The fixed outer gear of a 10:1 planetary reducer, 200 a year.

- Datum: its front face, on the reducer's axis.
- Planets: three, 48 teeth, module 0.3, 20°, profile shift -0.4, turning 9 mm from the axis. They are 4 mm thick and start 0.2 mm behind the datum.
- Seat: a 36 mm bore, 4.6 mm long, shared by two housings that close on the gear from front and rear. The front one is aluminium 6061, the rear one 420 stainless.
- Two fixed pins, 2 mm in diameter, stand along the axis 18.4 mm to either side of it and pass the gear's edge.
- Load: 1.44 N m in either direction.
- Greased, -60 to +200 °C.

The planets and the ratio set the teeth: 10:1 needs a ring nine times the sun, so 12 + 2 × 48 = 108. What remains is how to hold a thin ring. From the tooth roots to the outside there is only 1.5 mm, so a 2 mm pin hole won't fit in the rim. Two notches, rounded to a 1.05 mm radius about the pins' centres and 1.9 mm wide where they open to the outside, catch the inner side of the pins instead. They leave 0.9 mm over the roots. The pins bear on the notches' outer edges, where the push runs through the pin's centre at 26° to the tangent. Each pin takes about 1440 / 2 / (18.4 × cos 26°) = 44 N.

The ring is turned from 420 stainless, notched and broached, then hardened and ground outside. The teeth run right through, so the broach passes. The gear is 4.5 mm thick: it covers the planets over their full width and keeps 0.1 mm of end play between the housings. The outside is 35.97 mm, a slide fit in the bore, so the gear drops in by hand. At -60 °C the aluminium housing closes on it by 36 × 80 × (23.6 - 10.3) / 1,000,000 = 0.038 mm. That takes up the 0.03 mm of play and squeezes the gear by 0.008 mm, which puts up to 200,000 × 0.008 / 36 = 44 MPa in the full rim. At the notches the rim is thinner and the push runs 0.3 mm off its middle, so there it is about 44 × 1.5 / 0.9 × (1 + 6 × 0.3 / 0.9) = 220 MPa, still little for hardened steel. In the heat the aluminium opens, and the steel housing keeps the gear centred.

CAD program (FreeCAD, mm):

```python
"""Ring gear."""

import math
import FreeCAD as App
import Part
from FreeCAD import Vector

FIT = 0.03  # play of a pilot; it comes off the spigot
LEAD = 0.3  # lead-in of bores, spigots and shaft ends
FINE, SUN_Z, PLANET_Z, SHIFT, FINE_BACKLASH = 0.3, 12, 48, 0.4, 0.02
RING_Z = SUN_Z + 2 * PLANET_Z
RING_D = 36
RING_T = 4.5
RING_PINS = [(18.4, 0), (-18.4, 0)]
RING_PIN_D = 2
RING_NOTCH = RING_PIN_D + 0.1


def polar(radius, angle):
    return radius * math.cos(math.radians(angle)), radius * math.sin(math.radians(angle))


def half_tooth(module, teeth, shift, thinner, radius):
    """Half the angle that an involute tooth of 20 degrees takes up at a radius."""
    pressure = math.radians(20)
    base = module * teeth / 2 * math.cos(pressure)
    there = math.acos(base / max(radius, base))
    thick = module * (math.pi / 2 + 2 * shift * math.tan(pressure)) - thinner
    return math.degrees(thick / (module * teeth) + math.tan(pressure) - pressure - math.tan(there) + there)


def ring_tooth_points():
    """Corners of the ring's teeth, one of them on +x; at 108 teeth a flank is straight within 0.013."""
    pitch = FINE * RING_Z / 2
    radii = (pitch - FINE * (1 + SHIFT), pitch + FINE * (1.25 - SHIFT))
    tip, root = [half_tooth(FINE, RING_Z, -SHIFT, -FINE_BACKLASH, r) for r in radii]
    gap = [(radii[0], -tip), (radii[1], -root), (radii[1], root), (radii[0], tip)]
    return [polar(r, 360 * (k + 0.5) / RING_Z + a) for k in range(RING_Z) for r, a in gap]


def ring_notches():
    return [Part.makeCylinder(RING_NOTCH / 2, RING_T, Vector(x, y, -RING_T)) for x, y in RING_PINS]


ring = Part.makeCylinder((RING_D - FIT) / 2, RING_T, Vector(0, 0, -RING_T))
ring = ring.makeChamfer(LEAD, [e for e in ring.Edges if isinstance(e.Curve, Part.Circle)])

points = [Vector(x, y, 0) for x, y in ring_tooth_points()]
bore = Part.Face(Part.makePolygon(points + points[:1])).extrude(Vector(0, 0, -RING_T))
ring = ring.cut([bore] + ring_notches())

result = ring
Part.show(result)
```
